Beside a liquid-cooled CPU, a memory package gives off 15 W, which this part must carry sideways into the CPU cooler's copper base with less than 10 K lost in the metal. From the chip's centre, with x outward and z = 0 on the base's upper face, the base offers a flat strip out to x = 36 between y = -35 and 35, of which the cooler's cover takes everything inside x = 29; the memory, 14 x 50, is centred at (53, 0) with its top at z = -1.5 and putty filling the gap, and screws at (31, ±41) need 8 mm circles kept free. Behind y = 48 the cover also overhangs, widening to x = 42, with its underside at z = 3. A plastic shield stands on top and is held by M2 screws at (58, -39.5) and (51, 47.5); each cooler has a mirrored pair of these sites, 80,000 a year in all.

A flat copper plate, 3 mm thick, does the whole job. From the memory's middle to the base's edge is 17 mm; through a section of 50 x 3 the loss is 15 x 0.017 / (390 x 0.00015) = 4.4 K.

The inner edge at x = 29.5 clears the cover by 0.5 and laps the base by 6.5 mm over 70 mm of length. That lap is brazed, so the heat crosses metal all the way. The outline steps out to x = 40 in front and x = 38 behind, past the two screws, and its ends reach out to the shield's fixing points. The rear inner corner runs under the cover's overhang and just touches it, so the sheet must be 3 mm at most, +0/-0.1: a thicker one would hold the cover or the lap off the base.

The plate is blanked, then drilled and tapped in a jig. Both M2 threads go right through, and 3 mm gives them enough length. As nothing marks a top or bottom, the same piece turned over serves the other side.

The model, in CadQuery:

```python
"""Memory wing. Carries the memory's heat to the cooler's base; turned over for the left side."""

import cadquery as cq

ROOT_Z = 5
LEDGE_Z = 8
M2 = 2
WING = [(29.5, -35, 2), (40, -35, 2), (40, -46, 2), (71, -46, 3), (71, -36, 3), (69, -32, 3), (69, 22, 6),
        (73, 28, 6), (73, 44, 6), (66, 53, 4), (38, 53, 2), (38, 35, 2), (29.5, 35, 2)]
SIDE_SCREWS = [(58, -39.5), (51, 47.5)]


def plate(corners, thickness):
    """A plate from corners (x, y, radius)."""
    body = cq.Workplane("XY").polyline([c[:2] for c in corners]).close().extrude(thickness)
    for x, y, r in corners:
        if r:
            corner = cq.selectors.NearestToPointSelector((x, y, thickness / 2))
            body = body.edges("|Z").edges(corner).fillet(r)
    return body


result = (
    plate(WING, LEDGE_Z - ROOT_Z)
    .faces(">Z")
    .workplane(origin=(0, 0, 0))
    .pushPoints(SIDE_SCREWS)
    .hole(M2)
)
```
